A fan motor's winding wire ends on pins that lead its current into the driver board.

- The pin stands in a moulded resin post, 3.2 mm across. Up to 2.2 mm of it may lie in the resin, since the steel core starts at 2.9 mm.
- From the post's end face (datum), 0.4 mm copper wire is wrapped on the pin. The board starts at 2.4 mm and is 1.2 mm thick, with a 1.2 mm hole.
- Room beyond the board: 3 mm.
- The wire pulls with up to 5 N, across or along the pin, also while soldering softens the resin.
- Current: 1 A rms.
- The board is lowered over three pins at once.
- 600,000 a year.

At 600,000 a year, one blow on a length of wire is the cheapest way to a small pin with a head. Brass C260 heads well and conducts well; tin makes it solder at once.

The pin is 1 mm thick. That leaves 0.2 mm of play in the board's hole and gives 1/0.79 = 1.3 A/mm², so it stays cool. With 5 N at the far end of the wrapping length, bending is 5 x 2.4 / 0.098 = 122 MPa, which drawn brass bears.

It is 7 mm long: 2 mm in the resin, 2.4 mm for the wire, 1.2 mm in the board and 1.4 mm beyond for the solder. A head of 1.6 x 0.5 mm at the buried end keeps the pin from pulling out when the post is hot; 5 N on its 1.2 mm² shoulder is only 4 MPa. The other end is chamfered by 0.15 mm to find its hole.

CAD program (FreeCAD, mm):

```python
"""Terminal pin. From its head, which anchors it in the post while it is soldered."""

import FreeCAD as App
import Part
from FreeCAD import Vector

PIN_D, PIN_L, PIN_CHAMFER, PIN_HEAD_D, PIN_HEAD_H = 1, 7, 0.15, 1.6, 0.5

head = Part.makeCylinder(PIN_HEAD_D / 2, PIN_HEAD_H)
shank = Part.makeCylinder(PIN_D / 2, PIN_L - PIN_CHAMFER)
tip = Part.makeCone(
    PIN_D / 2,
    PIN_D / 2 - PIN_CHAMFER,
    PIN_CHAMFER,
    Vector(0, 0, PIN_L - PIN_CHAMFER),
)

result = head.multiFuse([shank, tip]).removeSplitter()
Part.show(result)
```
